Cleaner leaves a pump housing sideways and must turn upward into a bendable spout. Take the crossing of the two flow axes as datum, with the housing's outer wall 26.6 mm away and a 20.4 mm hole in it. Through that hole comes a 14.2 mm spigot with two O-rings, 2.65 mm thick in 10.2 mm grooves; its tip stops 26.5 mm from the upright axis and it needs 18 mm of socket. The spout has a G1/4 thread, 12 mm long, and a shoulder that seals on a 13.2 x 1.8 mm O-ring. A saddle screwed to the housing clamps the upright between 48 and 72 mm, round a 20 mm diameter. Bending the spout puts 3 Nm on the part. It's splashed and submerged; 4,000 a year.

The 3 Nm decides the shape: the housing's wall has to carry it, not the spigot. The saddle stops the upright from leaning away from the wall. A 2.5 mm fin, 72 mm high, fills the space between upright and wall and stops it leaning the other way. A 25 mm collar rests on the wall round the hole.

Glass-filled PP stands the cleaner and is stiffer than plain PP. The mould parts through both axes, with a side core for each bore, so the socket has no parting line where the O-rings run. The thread is tapped afterwards.

The socket is 14.4 mm by 18 mm, with a lead-in for the rings, and reaches 44 mm from the upright axis. The upright ends at 75 mm, just above the saddle. Its thread is 15 mm deep, and a recess 1.4 mm deep squeezes the spout's ring by 22%. The thinnest section, 20 mm over 17.6 mm at that recess, would see about 10 MPa from the full 3 Nm.

CAD program (FreeCAD, mm):

```python
"""Elbow. Origin where the two bores meet; the socket points to +x."""

from math import radians, tan

import FreeCAD as App
import Part
from FreeCAD import Vector

WALL = 2
DRAFT = 1
HOUSING_W = 160
OUTLET_Y = -70
OUTLET_Z = 37
ELBOW_X, ELBOW_D, ELBOW_H, ELBOW_REACH, ELBOW_NECK = -106, 20, 75, 44, 16
SOCKET_D, SOCKET_L, ELBOW_BORE, ELBOW_COLLAR, ELBOW_COLLAR_T = 14.4, 18, 10, 25, 2.5
G14 = 13.16
G14_CORE = 11.8
G14_DEPTH = 15
SPOUT_RECESS_D = 17.6
SPOUT_RECESS_H = 1.4
FIN_T, FIN_H = 2.5, 72  # it props the elbow on the housing, against the seat
SEAT_H = 24
SEAT_Y = -10
SIDE_X = -HOUSING_W / 2 + OUTLET_Z * tan(radians(DRAFT))  # the housing's front face at the outlet


def revolved(points, axis):
    """The closed profile, turned about an axis through the origin."""
    face = Part.Face(Part.makePolygon(points + points[:1]))
    return face.revolve(Vector(0, 0, 0), axis, 360)


def elbow_cores():
    """The upright bore and the socket."""
    low = WALL + 1 - ELBOW_D / 2
    upright = revolved([
        Vector(0, 0, low),
        Vector(ELBOW_BORE / 2, 0, low),
        Vector(G14_CORE / 2, 0, ELBOW_H - G14_DEPTH - 3),
        Vector(G14_CORE / 2, 0, ELBOW_H - SPOUT_RECESS_H),
        Vector(SPOUT_RECESS_D / 2, 0, ELBOW_H - SPOUT_RECESS_H),
        Vector(SPOUT_RECESS_D / 2, 0, ELBOW_H),
        Vector(0, 0, ELBOW_H),
    ], Vector(0, 0, 1))
    floor = ELBOW_REACH - SOCKET_L
    socket = revolved([
        Vector(0, 0, 0),
        Vector(ELBOW_REACH, 0, 0),
        Vector(ELBOW_REACH, SOCKET_D / 2 + 0.5, 0),
        Vector(ELBOW_REACH - 1.5, SOCKET_D / 2, 0),
        Vector(floor, SOCKET_D / 2, 0),
        Vector(floor, ELBOW_BORE / 2, 0),
        Vector(0, ELBOW_BORE / 2 - 0.5, 0),
    ], Vector(1, 0, 0))
    return upright, socket


collar, fin = (SIDE_X - ELBOW_X - width / 2 * tan(radians(DRAFT)) for width in (ELBOW_COLLAR, FIN_T))
seat = SEAT_Y - SEAT_H / 2 - OUTLET_Y

elbow = revolved([
    Vector(0, 0, -ELBOW_D / 2 - 0.5),
    Vector(ELBOW_NECK / 2, 0, -ELBOW_D / 2),
    Vector(ELBOW_D / 2 - 1, 0, -ELBOW_NECK / 2 - 0.5),
    Vector(ELBOW_D / 2 - 1, 0, seat - 6),
    Vector(ELBOW_D / 2, 0, seat - 2),
    Vector(ELBOW_D / 2, 0, ELBOW_H),
    Vector(0, 0, ELBOW_H),
], Vector(0, 0, 1))
branch = revolved([
    Vector(0, 0, 0),
    Vector(ELBOW_REACH, 0, 0),
    Vector(ELBOW_REACH, ELBOW_D / 2, 0),
    Vector(collar, ELBOW_D / 2, 0),
    Vector(collar - 0.1, ELBOW_COLLAR / 2, 0),
    Vector(collar - ELBOW_COLLAR_T + 0.3, ELBOW_COLLAR / 2, 0),
    Vector(collar - ELBOW_COLLAR_T, ELBOW_NECK / 2, 0),
    Vector(0, ELBOW_NECK / 2, 0),
], Vector(1, 0, 0))
prop = Part.makeBox(fin, FIN_T, FIN_H, Vector(0, -FIN_T / 2, 0))
elbow = elbow.fuse(branch).fuse(prop)

for core in elbow_cores():
    elbow = elbow.cut(core)
elbow = elbow.cut(Part.makeCylinder(G14 / 2, G14_DEPTH, Vector(0, 0, ELBOW_H - G14_DEPTH)))

result = elbow.removeSplitter()
Part.show(result)
```
